Twelve identical channels carry dusty room air through a heat exchanger, 125 m³/h in all. Each is 9.2 mm wide between thin aluminium walls, 74.8 mm deep, 310 mm long and open along its front. Air enters at one end and leaves through the front, between 255 and 291 mm from that end.

Design an insert that carries heat from both walls into the air. Together the twelve need about 1.5 m² of surface. It will be bonded to the walls, so it must touch them evenly. Dust will collect, and a cleaner will reach in from the entry end with a soft brush, so the passages must be brushable and start there. The fan has about 200 Pa for the whole circuit. Quantity: 24,000 a year.

Folded foil gives the most surface for its weight, and its flat crests bond to both channel walls. I use 3003-H14 off a fin folding machine.

Thirty fin walls at 2.54 mm pitch make a pack 73.8 mm wide, which fills the channel's depth. Folded 9.2 mm high, it touches both walls. At 241 mm long it offers 30 x 9.2 x 241 x 2 = 0.13 m², or 1.6 m² for the twelve. It runs from the entry end and stops 14 mm short of the outlet, so the air can turn out freely.

The passages are 2.4 x 9.1 mm. A closer pitch would add surface but clog sooner. At 125 m³/h the air moves at about 4.5 m/s and loses some 55 Pa along the fins, which leaves the fan the rest for the turns and openings.

The foil is 0.1 mm thick and half hard, to stand up to a soft brush.

CAD program (CadQuery, mm):

```python
"""Room fin pack, centred on the origin.

x runs along the channel from the entry end, which is at x = -120.5; y runs towards the open front, and z from wall to wall.
"""

import cadquery as cq

RETURN_X = -116
RETURN_L = 60
FOLD = 9.4
CORE_L = 310
FOIL = 0.2
FIN_H, FIN_END = FOLD - FOIL, -RETURN_X - RETURN_L / 2  # the whole exchanger carries about 19 W/K, with 125 m3/h of room air and 155 of cabinet air beyond the channel walls
ROOM_FINS = (30, 2.54, 0.1, CORE_L / 2 + FIN_END)  # ten to the inch for dusty air, and brushed from the entry end, where they begin


def folded(walls, pitch, strip, length, high=FIN_H):
    """The first fold is open towards +z."""
    gaps = (
        cq.Workplane("YZ")
        .pushPoints([((n + 1 - walls / 2) * pitch, strip * (-1) ** n) for n in range(walls - 1)])
        .rect(pitch - strip, high)
        .extrude(length / 2, both=True)
    )
    return cq.Workplane("XY").box(length, (walls - 1) * pitch + strip, high).cut(gaps)


result = folded(*ROOM_FINS)
```
